While an angler baits up, the butt of a fishing pole, up to 45 mm across, lodges at the front of the seat in this part. It stands on a plywood board whose top is level with the rim of a plastic housing, and the housing's front wall drops away directly before it. That wall leans back 0.6° toward its rim. Under the part, the board stops 17.5 mm behind the wall's front face, which leaves room for fastenings through the wall. The cushion round it is 55 mm thick and can give up 140 mm of width and 90 mm of depth. People will sit on it by accident, so it should bear half a heavy sitter, 750 N. It stays out in sun, rain and frost; one goes on each of 2,000 seats a year.

A hood open to the front takes the pole and sheds its push into the board. It is 85 mm deep and 132 mm wide. Inside, it is 58 mm high at the mouth and 49 mm at the back, so a 45 mm butt goes right in.

It is moulded in ASA, which stands sunlight. The taper toward the back lets the core pull out through the mouth.

Being sat on decides the 3.5 mm wall and the rounded upper corners. I estimate that 750 N brings the wall close to ASA's yield of about 45 MPa, so this needs a test. A whole sitter on the hood alone would be too much.

The floor is bonded to the board. A flange hangs 17 mm down over the housing's front wall, where three 3.2 mm rivets hold it against being pulled forward.

The part in CadQuery (millimetres):

```python
"""Pole cup. A hood that takes a pole's butt; the back of its flange lies on x = 0. Its floor is bonded to the seat board.
The flange is drawn upright, so the floor rises 0.6 degrees toward the back. On the seat the part leans back with the housing's front wall, and the floor lies flat."""

from math import radians, tan
import cadquery as cq

BORE_DRAFT = 0.6
SMALL_RIVET = 3.2
RIVET_PLAY = 0.1
HOUSING_H = 68
HOOD_W, HOOD_H, HOOD_L, HOOD_WALL, HOOD_RIM, HOOD_FLANGE, HOOD_RIVETS, HOOD_RIVET_Z = 132, 65, 85, 3.5, 3.5, 17, 58, 57


def section(x, w, h, r, inset):
    bottom = inset - x * tan(radians(BORE_DRAFT))
    outline = (
        cq.Sketch()
        .rect(w - 2 * inset, h - 2 * inset)
        .reset().vertices(">Y").fillet(r - inset)
        .reset().vertices("<Y").fillet(HOOD_WALL + 1 - inset)
        .reset()
    )
    return outline.moved(cq.Location(cq.Vector(0, bottom + (h - 2 * inset) / 2, x)))


hood = (
    cq.Workplane("YZ")
    .placeSketch(
        section(0, HOOD_W, HOOD_H, 23, 0),
        section(-HOOD_L, HOOD_W - 3, HOOD_H - 9, 13, 0),
    )
    .loft(ruled=True)
)

flange_h = HOOD_H + HOOD_FLANGE + 1.5
flange = (
    cq.Sketch()
    .push([(0, flange_h / 2 - HOOD_FLANGE)])
    .rect(HOOD_W + 3, flange_h)
    .reset().vertices(">Y").fillet(24.5)
    .reset().vertices("<Y").fillet(4)
    .reset()
    .push([(y, HOOD_RIVET_Z - HOUSING_H) for y in (-HOOD_RIVETS, 0, HOOD_RIVETS)])
    .circle((SMALL_RIVET + RIVET_PLAY) / 2, mode="s")
    .reset()
)

bore = (
    cq.Workplane("YZ")
    .placeSketch(
        section(HOOD_RIM, HOOD_W, HOOD_H, 23, HOOD_WALL),
        section(HOOD_WALL - HOOD_L, HOOD_W - 3, HOOD_H - 9, 13, HOOD_WALL),
    )
    .loft(ruled=True)
)

cup = hood.union(cq.Workplane("YZ").placeSketch(flange).extrude(HOOD_RIM)).cut(bore)

result = cup
```
